On a hold-down clamp, the pad hangs on a threaded spindle that the user screws up or down. This part is the spindle's thread in the arm. Height is measured down from the underside of the saddle that it belongs to.

- Spindle: M8 × 1.25, vertical, passing through.
- Saddle: 1.5 mm mild steel sheet, 18 mm long plus a 4 mm tongue at one end, with an 8.4 mm hole on the same axis, midway along the 18 mm. It lies against the underside of the arm. This part must neither turn nor drop away from it.
- Load: the work pushes the spindle upwards with up to 3,560 N, which passes through this part into the saddle and so into the arm.
- A nut above the arm locks the spindle after each setting.
- The pad below needs its height range, so keep the part within 7 mm.
- Oil and coolant; 50,000 a year.

Sheet of 1.5 mm holds little more than one turn of M8, so the thread needs its own piece. Five millimetres gives four turns: 3,560 / (π × 8 × 5) = 28 MPa nominal shear, which soft steel carries.

The load presses the collar up against the saddle, so the joint between them only has to stop it turning or dropping. A laser weld all round does that, and low-carbon C10C welds well to the sheet.

The outside is a plain 11.5 mm round. It leaves 1.75 mm of wall outside the thread and a ring 1.55 mm wide bearing on the saddle round its 8.4 mm hole. That is 48 mm², or about 73 MPa. The lower edge is rounded to 0.5 mm.

It is formed and pierced in a header like a nut blank. The thread is tapped after welding, so heat can't distort it, and plating comes last.

The model, in build123d:

```python
"""Collar."""

from build123d import *

SPINDLE_D = 8
COLLAR_D, COLLAR_H = 11.5, 5


def outline(corners):
    with BuildSketch() as sketch:
        Polygon(*[corner[:2] for corner in corners], align=None)
        for x, y, *radius in corners:
            if radius:
                fillet(sketch.vertices().sort_by_distance((x, y, 0))[0], radius[0])
    return sketch.sketch


def collar_outside():
    return [(COLLAR_D / 2, -COLLAR_H, 0.5), (COLLAR_D / 2, 0)]


corners = [(SPINDLE_D / 2, -COLLAR_H), *collar_outside(), (SPINDLE_D / 2, 0)]

with BuildPart() as part:
    with BuildSketch(Plane.XZ):
        add(outline(corners))
    revolve(axis=Axis.Z)

result = part.part
```
